The knee of a hopping leg is sprung by a tension spring of 2.37 N/mm that pulls a steel strip, 5 mm wide and 0.05 mm thick; this part turns with the shank, guides the strip and holds its end, and must give the knee 0.6 N m/rad over 62° of fold, at up to 59 N. It fits round the shank's outer cheek, which is 16 mm wide, half-round about the knee's axis and 18 mm long below it, with its face 16 mm from the leg's middle plane. Below the cheek the shank's face lies at 10 mm, with two M2.5 threads 5.25 mm either side and 20.5 mm from the axis, while the thigh's face, also at 10 mm, sweeps past behind; two a year.

Stiffness at the knee is the spring's rate times the radius squared, so the radius is √(600/2.37) = 16 mm. A constant radius keeps it the same through the fold, and bends the strip to a moderate 300 MPa.

The plate is milled from aluminium 6061-T6, 6 mm thick, which brings it flush with the cheek. Its window leaves 0.1 mm round the cheek, and the two lower corners are drilled 3 mm so that the cheek's square corners fit. A tail 22 mm wide carries the two screws.

The strip must not be clamped on a curve. It runs off the rim over a 4 mm blend onto a flat, 15.5 mm from the axis, where one M3 screw holds it. With the spring off, that screw alone frees a worn strip.

The back is relieved by 0.4 mm wherever the thigh passes.

CAD program (FreeCAD, mm):

```python
"""Knee plate. The band's pulley, flush round the shank's outer cheek."""

from math import cos, radians, sin, sqrt

import FreeCAD as App
import Part
from FreeCAD import Vector

KNEE_REST = 48              # from straight: an inner angle of 132
BLOCK_W, BLOCK_D = 16, 20
HOLE_X = 5.25
HOLE_ROWS = (3, 12)
KNEE_BLOCK_L = 32.5
FORK_ROOT = 18
PULLEY_R, PULLEY_T, PULLEY_RELIEF, PULLEY_PLAY = 16, 6, 0.4, 0.1
TAIL_W, TAIL_L, CORNER_D = 22, 24, 3
BAND_SCREW_ANGLE = 81
BAND_SEAT = 15.5
BAND_BLEND = 4
BAND_Y = -(BLOCK_D / 2 + (PULLEY_T + PULLEY_RELIEF) / 2)
Y = Vector(0, 1, 0)


def line(a, b):
    return Part.LineSegment(a, b).toShape()


def arc(a, b, c):
    return Part.Arc(a, b, c).toShape()


def extrude_outline(edges):
    """Extrudes an outline in x and z toward -y, from the inner face of the plate."""
    face = Part.Face(Part.Wire(edges))
    return face.translated(Y * (-BLOCK_D / 2)).extrude(Y * -PULLEY_T)


def about_axle(r, angle, y=0):
    """A place round an axle along y, at an angle from -z toward -x: the way the knee folds."""
    return Vector(-r * sin(radians(angle)), y, -r * cos(radians(angle)))


PULLEY_SCREWS = [(side * HOLE_X, HOLE_ROWS[1] - KNEE_BLOCK_L) for side in (-1, 1)]
SEAT_ANGLE = BAND_SCREW_ANGLE - KNEE_REST       # between the band screw's flat and the flank of the plate's tail
BAND_SCREW_WAY = about_axle(1, SEAT_ANGLE - 90)


def knee_plate_outline():
    """The pulley's round with the band screw's flat, blended at its upper end, and the tail."""
    x = TAIL_W / 2
    up = about_axle(1, SEAT_ANGLE - 180)        # along the flat
    seat = BAND_SCREW_WAY * BAND_SEAT
    flat_start = seat + up * ((x - seat.x) / up.x)

    centre_r = PULLEY_R - BAND_BLEND
    centre_u = BAND_SEAT - BAND_BLEND
    centre = BAND_SCREW_WAY * centre_u + up * sqrt(centre_r**2 - centre_u**2)
    outward = centre * (1 / centre_r)
    middle = BAND_SCREW_WAY + outward
    middle.normalize()
    flat_end = centre + BAND_SCREW_WAY * BAND_BLEND
    blend_end = outward * PULLEY_R

    round_end = Vector(-x, 0, -sqrt(PULLEY_R**2 - x**2))
    tail_right, tail_left = Vector(x, 0, -TAIL_L), Vector(-x, 0, -TAIL_L)
    return [
        line(tail_right, flat_start),
        line(flat_start, flat_end),
        arc(flat_end, centre + middle * BAND_BLEND, blend_end),
        arc(blend_end, Vector(0, 0, PULLEY_R), round_end),
        line(round_end, tail_left),
        line(tail_left, tail_right),
    ]


def fork_outline():
    """A round-ended opening for the shank, with drilled corners at its root."""
    x = BLOCK_W / 2 + PULLEY_PLAY
    root = -FORK_ROOT - PULLEY_PLAY
    corner_z = root + CORNER_D / 2
    corner_x = BLOCK_W / 2 + CORNER_D / 2
    rise = sqrt((CORNER_D / 2)**2 - PULLEY_PLAY**2)
    right = [Vector(x, 0, z) for z in (root, corner_z - rise, corner_z + rise, 0)]
    left = [Vector(-p.x, 0, p.z) for p in right]
    return [
        line(left[0], right[0]),
        line(right[0], right[1]),
        arc(right[1], Vector(corner_x, 0, corner_z), right[2]),
        line(right[2], right[3]),
        arc(right[3], Vector(0, 0, x), left[3]),
        line(left[3], left[2]),
        arc(left[2], Vector(-corner_x, 0, corner_z), left[1]),
        line(left[1], left[0]),
    ]


plate = extrude_outline(knee_plate_outline())
plate = plate.cut(extrude_outline(fork_outline()))

# clears the thigh
plate = plate.cut(Part.makeBox(
    3 * PULLEY_R, PULLEY_RELIEF, 3 * PULLEY_R,
    Vector(-1.5 * PULLEY_R, -BLOCK_D / 2 - PULLEY_RELIEF, -FORK_ROOT - PULLEY_PLAY)))

for x, z in PULLEY_SCREWS:
    plate = plate.cut(Part.makeCylinder(2.7 / 2, PULLEY_T, Vector(x, -BLOCK_D / 2, z), Y * -1))

# band screw, M3
plate = plate.cut(Part.makeCylinder(3 / 2, 7, BAND_SCREW_WAY * BAND_SEAT + Y * BAND_Y, BAND_SCREW_WAY * -1))

result = plate.removeSplitter()
Part.show(result)
```
